One ring has three jobs here: it seals a glass lid to a vacuum chamber, keeps spills out of the cabinet, and ties the chamber to the deck around it. Heights count from the deck's top face, radii from the chamber's axis.

The chamber's rim has a lip of radius 110.5 mm that rises to 5 mm, with an undercut 0.8 deep from 0 to 2.5. Outside the lip a shoulder lies at height 0. It ends in a neck of radius 113.5 that runs down to -5. There the chamber's wall steps out to radius 122.7 under the deck, and its flat top can bear the ring's foot. The deck is 2 mm thick, its hole 116.5 in radius.

The glass floats. Vented, its underside lies at 9 mm; vacuum pulls it down to 7.8 with 4 kN.

A rotor turning 27.5 times a second pulls sideways with up to 7 N. On its posts alone the chamber would sway near 23 Hz, by estimate, which is too close.

Water, ethanol, up to 70 °C. The ring goes on by hand. 300 a year.

Nitrile withstands water, ethanol and 70 °C, and compression moulding gives the whole profile in one piece.

The crest stands 9 mm above the deck, where the vented glass lies. Its edges are rounded by 2.8 mm, so the glass first touches a narrow line and seals under little force. Vacuum then squeezes it by 1.2 mm, or 13%, with 4,050 / (2π × 113) = 5.7 N per mm of length. The glass still clears the metal lip by 2.8 mm.

The tie is a skirt in the 3 mm gap between neck and deck. It is about 3.6 mm thick there, so it is squeezed by a sixth and pushes back whichever way the chamber sways. That should lift the sway well above 27.5 Hz, which has to be tested. Its foot narrows to 2.1 mm to enter the gap by hand.

A bead at the bore snaps into the undercut and keeps the ring on when the lid opens. An outer edge lies 1.5 mm over the deck and turns spills away.

The part in OpenSCAD (millimetres):

```openscad
// Chamber seal.

$fn = 360;

T = 2;
LEDGE = 85;
LIP_R = 110.5;
OUTER_R = 116;
WALL_TOP = 80;
SEAL_R = 118;
SEAL_H = 9;
SEAL_GROOVE = [LIP_R - 0.8, 2.5];
SPIGOT_R = 113.5;     // the seal's skirt is squeezed between the two
DECK_HOLE_R = 116.5;

ARC_STEPS = 16;

function rz(p) = [p[0], p[1]];
function unit(v) = v / norm(v);

// Points of an arc of radius r that rounds corner b between a and c.
function rounded(a, b, c, r) =
    let (
        u = unit(a - b),
        v = unit(c - b),
        half = acos(u * v) / 2,
        centre = b + unit(u + v) * r / sin(half),
        from = b + u * r / tan(half) - centre,
        start = atan2(from[1], from[0]),
        sweep = sign(cross(v, u)) * (180 - 2 * half)
    )
    [for (i = [0 : ARC_STEPS])
        let (angle = start + sweep * i / ARC_STEPS)
        centre + r * [cos(angle), sin(angle)]];

// Body of revolution from [r, z] corners; a third number rounds the corner.
module turned(profile) {
    n = len(profile);
    rotate_extrude()
        polygon([
            for (i = [0 : n - 1])
                let (p = profile[i])
                each len(p) == 3
                    ? rounded(rz(profile[(i + n - 1) % n]), rz(p), rz(profile[(i + 1) % n]), p[2])
                    : [p]
        ]);
}

bore = LIP_R - 0.4;  // stretched over the chamber's lip
foot = WALL_TOP - LEDGE;
skirt = [
    [SPIGOT_R - 0.3, 0],
    [SPIGOT_R + 0.2, foot],
    [DECK_HOLE_R - 0.7, foot],
    [DECK_HOLE_R + 0.4, -T - 0.5],
    [DECK_HOLE_R + 0.4, 0]
];

turned([
    [SEAL_GROOVE[0] - 0.3, 0],
    each skirt,
    [SEAL_R, 0],
    [OUTER_R, SEAL_H, 2.8],
    [bore, SEAL_H, 2.8],
    [bore, SEAL_GROOVE[1]]
]);
```
